Along the left edge of an upright glass and acrylic column, 27.4 mm thick, a clamp must press the layers together so that a seal closes. It slides on from the side and rests on a lug; a trough overhead leaves 391 mm of height. Four M8 nylon screws at the rear, 7 mm in from the column's edge and 26, 134, 242 and 350 mm above the lug, each push with 250 N on a loose bar, 19 mm wide and 10 mm thick, that lies on the column's back and stands 2.5 mm past its edge. Their tips sit in blind holes in the bar, 8.5 mm in diameter and 8.5 mm deep. The bar must draw back at least 2 mm and stay on the screws' tips when the clamp is off. The clamp may stand out 40 mm from the column, next to baths at 3 kV. Annual quantity: 200.

Metal would be slimmer, but not beside 3 kV, so this is a channel of clear acrylic, 390 long and 70 x 40 in section, milled, tapped and polished. It stands out 25 mm from the column.

Both legs reach 15 mm over the column, past the screw line. The rear leg is 16 thick, two diameters of M8 thread. The front leg is 12 thick and loaded 11.5 mm from its root: 1,000 x 11.5 / (390 x 12² / 6) = 1.2 MPa, low enough for a load held for hours.

Between the legs, 42 mm takes column and bar and leaves 4.6 mm for the bar to draw back. Beside each leg the web is cut 4.5 deeper, with 2 mm radii, so neither leg starts from a sharp corner. The rear cut also gives the bar's edge room to run. It ends in a shoulder 2 mm forward of the column's back face, which keeps the bar on the screws when the clamp is off.

The part in FreeCAD (millimetres):

```python
"""Left clamp."""

import FreeCAD as App
import Part
from FreeCAD import Vector

GEL_T = 0.4
COLUMN_W = 220
GLASS_T = 5
RIM_T = 5
BACK_T = 12
GLASS_Y = 70
GEL_Y = GLASS_Y + GLASS_T
SHORT_Y = GEL_Y + GEL_T
RIM_Y = SHORT_Y + GLASS_T
BACK_Y = RIM_Y + RIM_T
REAR_Y = BACK_Y + BACK_T
THREAD = 8
SIDE_SCREW_X, SIDE_SCREW_Z, SIDE_SCREW_PITCH = 103, 132, 108
SIDE_ANGLES = [0, 180, 150, 180]  # from the bottom up
CLAMP_W, CLAMP_D, CLAMP_L, CLAMP_Z, CLAMP_X = 40, 70, 390, 106, 135
FRONT_LEG, REAR_LEG, CLAMP_EDGE = 12, 16, 1
ROOT_W, ROOT_DEPTH, ROOT_R = 9, 4.5, 2  # rounded roots beside the land that meets the column
BAR_PLAY = 2  # the bar's edge runs in the rear root, whose shoulder keeps it on the screws' tips
CLAMP_Y = GLASS_Y - FRONT_LEG
CLAMP_WEB = CLAMP_X - COLUMN_W / 2
CLAMP_MID = CLAMP_Z + CLAMP_L / 2
SCREW_LEVELS = [SIDE_SCREW_Z - CLAMP_MID + i * SIDE_SCREW_PITCH for i in range(len(SIDE_ANGLES))]
JAW = CLAMP_D - FRONT_LEG - REAR_LEG
ROOTS = [(FRONT_LEG, FRONT_LEG + ROOT_W), (REAR_Y - BAR_PLAY - CLAMP_Y, FRONT_LEG + JAW)]


def make_right_clamp():
    """Lies on its web along x, the front leg at y = 0, the mouth upward.

    x = 0 is at mid-length. The end that stands on the lug is at -x here, and at +x in the mirrored left clamp.
    """
    start = -CLAMP_L / 2
    mouth_end = FRONT_LEG + JAW
    shoulder = CLAMP_W - CLAMP_EDGE
    section = [
        (0, 0),
        (CLAMP_D, 0),
        (CLAMP_D, shoulder),
        (CLAMP_D - CLAMP_EDGE, CLAMP_W),
        (mouth_end + CLAMP_EDGE, CLAMP_W),
        (mouth_end, shoulder),
        (mouth_end, CLAMP_WEB),
        (FRONT_LEG, CLAMP_WEB),
        (FRONT_LEG, shoulder),
        (FRONT_LEG - CLAMP_EDGE, CLAMP_W),
        (CLAMP_EDGE, CLAMP_W),
        (0, shoulder),
        (0, 0),
    ]
    outline = Part.makePolygon([Vector(start, y, z) for y, z in section])
    clamp = Part.Face(outline).extrude(Vector(CLAMP_L, 0, 0))

    cutters = []
    for near, far in ROOTS:
        root = Part.makeBox(CLAMP_L, far - near, ROOT_W, Vector(start, near, CLAMP_WEB - ROOT_DEPTH))
        long_edges = [e for e in root.Edges if e.BoundBox.XLength > CLAMP_L / 2]
        cutters.append(root.makeFillet(ROOT_R, long_edges))
    for x in SCREW_LEVELS:
        cutters.append(Part.makeCylinder(THREAD / 2, REAR_LEG,
                                         Vector(x, CLAMP_D, CLAMP_X - SIDE_SCREW_X), Vector(0, -1, 0)))
    return clamp.cut(cutters).removeSplitter()


result = make_right_clamp().mirror(Vector(0, 0, 0), Vector(1, 0, 0))
Part.show(result)
```
